On each side of a rover, a strut links the main suspension hub to the pivot pin of a two-wheel beam. Both are aluminium and will be welded to it. The pin is 35 mm across and is the datum; the hub is 50 mm across, with its axis parallel to the pin's and 279.7 mm away. The strut stands square to both.

Three 6 mm cables run inside from a 24 mm port in the hub to a 21 mm port in the pin, and their 14 × 8 mm plugs must pass. In the worst combination the wheels load the pin with 250 N upward, 200 N sideways, 67 N m of twist about the strut and 65 N m of sideways bending. The yard is dry and dusty, and we build two of these a year.

The two axes must end up parallel, or the beam's wheels will lean. That puts the accuracy into the ends: both copes, 17.5 mm radius for the pin and 25 mm for the hub, are cut in one set-up, so their directions and spacing don't depend on a second clamping.

The stock is 6061 tube, 30 × 3 mm, sawn to 251 mm. Its 24 mm bore is as wide as the hub's port, and a plug of 16.1 mm diagonal goes through.

At the hub weld, 255 mm from the pin, the upward push makes 62 N m, and the sideways push with the extra bending 116 N m. Together that is 132 N m, or 84 MPa. The twist adds 67 N m over 3,130 mm³, or 21 MPa of shear. Combined that is about 92 MPa, only just below the roughly 100 MPa of a welded joint. The wall has no holes between the copes, so the ends remain the only weak places.

The part in FreeCAD (millimetres):

```python
"""Rear rocker tube. Along x from the bogie's pivot, coped at both ends."""

import FreeCAD as App
import Part
from FreeCAD import Vector

ROCKER_Y, ROCKER_Z = -108, 370
BOGIE_Y, BOGIE_Z = 165, 309
TUBE_D = 30
TUBE_WALL = 3
TUBE_X = 315
ROCKER_HUB_D = 50
HUB_COPE = 19
PIN_COPE = 10
PIN_D = 35
TUBE_ROOT = Vector(TUBE_X, ROCKER_Y, ROCKER_Z)
REAR_LEG = TUBE_ROOT - Vector(TUBE_X, BOGIE_Y, BOGIE_Z)

X = Vector(1, 0, 0)
Z = Vector(0, 0, 1)

length = REAR_LEG.Length - HUB_COPE - PIN_COPE
start = Vector(PIN_COPE, 0, 0)
tube = Part.makeCylinder(TUBE_D / 2, length, start, X)
tube = tube.cut(Part.makeCylinder(TUBE_D / 2 - TUBE_WALL, length, start, X))

pin = Part.makeCylinder(PIN_D / 2, 2 * TUBE_D, Vector(0, 0, -TUBE_D), Z)
pin = pin.rotated(Vector(0, 0, 0), Z, 180)
tube = tube.cut(pin)

hub = Part.makeCylinder(ROCKER_HUB_D / 2, 2 * TUBE_D, Vector(REAR_LEG.Length, 0, -TUBE_D), Z)
tube = tube.cut(hub)

result = tube
Part.show(result)
```
